An aligner turns a 300 mm wafer at 60 rpm on a vacuum chuck, and needs a rotating part that carries the chuck, takes the drive and leads vacuum at -70 kPa up to it in clean air. With the top of the upper bearing's inner ring as zero, two 12 x 28 x 8 mm ball bearings fill 0 to -8 and -42 to -50 mm in a housing that ends level with them, a 3 mm spacer follows, then a toothed pulley of 12 mm bore from -53 to -66 mm with an M3 set screw at its middle, and a rotary union with a 6 mm long M5 stem meets the part at -70 mm. The plastic chuck seats at +12 mm and has an M8 thread 21 mm deep, the motor gives at most 1.2 N m at the pulley, and we build 60 a year.

Chuck, bearings and pulley must run true to each other, so they share one turned piece. Stainless 303 machines well and needs no coating in the vacuum path or the clean air.

From 0 down to -70 mm the shaft has one diameter, 12.01 mm, a light press fit in both bearings and the pulley, which can go on from below. A 16 mm lip, 1 mm high, bears on the upper inner ring only. Above it a 40 mm flange covers the bearing, 1 mm clear of the housing.

The chuck seats on a 20 mm face and screws on an M8 stub 19 mm long, 2 mm short of its thread's end. The stub's undercut is the weakest section, 6.2 mm across with a 4 mm bore: 1,200 N mm / 38.7 mm³ = 31 N/mm² in shear.

The vacuum bore is drilled from both ends, 4 mm from above and 4.2 mm from below, and tapped M5 at the foot. A flat 0.5 mm deep takes the pulley's set screw.

The part in FreeCAD (millimetres):

```python
"""Spindle. Hollow, for the chuck's vacuum.
Heights are from the aligner's foot: the top of the upper bearing's inner ring, the brief's zero, lies at z = 262."""

import math
import FreeCAD as App
import Part
from FreeCAD import Vector

UP = Vector(0, 0, 1)

FLAT = 0.5  # depth of the flat that a set screw bears on
TIGHT = 0.02


def flat(d, z0, z1):
    """The flat on a shaft's +x side."""
    return Part.makeBox(d / 2 + FLAT, 2 * d, z1 - z0, Vector(d / 2 - FLAT, -d, z0))


CHUCK_Z = 300
SPINDLE_Z = (212, 262)
SPINDLE_FOOT = SPINDLE_Z[0] - 20
SPINDLE_D = 12
CHUCK_H, CHUCK_STUB = 26, 19  # the chuck screws on an M8 stub

foot, seat, r = SPINDLE_FOOT, CHUCK_Z - CHUCK_H, (SPINDLE_D + TIGHT / 2) / 2
collar, tip, step = SPINDLE_Z[1], seat + CHUCK_STUB, foot + 55

# Half section (radius, height), with a 1 mm fillet between the collar and the seat
lower = [(2.1, foot + 9), (2.5, foot + 9), (2.5, foot), (r, foot), (r, collar), (8, collar), (8, collar + 1), (20, collar + 1),
         (20, collar + 4), (11, collar + 4)]
upper = [(10, collar + 5), (10, seat), (3.1, seat), (3.1, seat + 2), (4, seat + 2), (4, tip - 0.8), (3.2, tip),
         (2, tip), (2, step), (2.1, step), (2.1, foot + 9)]
sag = 1 - math.sqrt(0.5)
fillet = Part.Arc(Vector(11, 0, collar + 4), Vector(10 + sag, 0, collar + 4 + sag), Vector(10, 0, collar + 5)).toShape()
lower_wire = Part.makePolygon([Vector(x, 0, z) for x, z in lower])
upper_wire = Part.makePolygon([Vector(x, 0, z) for x, z in upper])
profile = Part.Face(Part.Wire(lower_wire.Edges + [fillet] + upper_wire.Edges))

spindle = profile.revolve(Vector(0, 0, 0), UP, 360)
spindle = spindle.cut(flat(SPINDLE_D, foot, SPINDLE_Z[0] - 4))

result = spindle
Part.show(result)
```
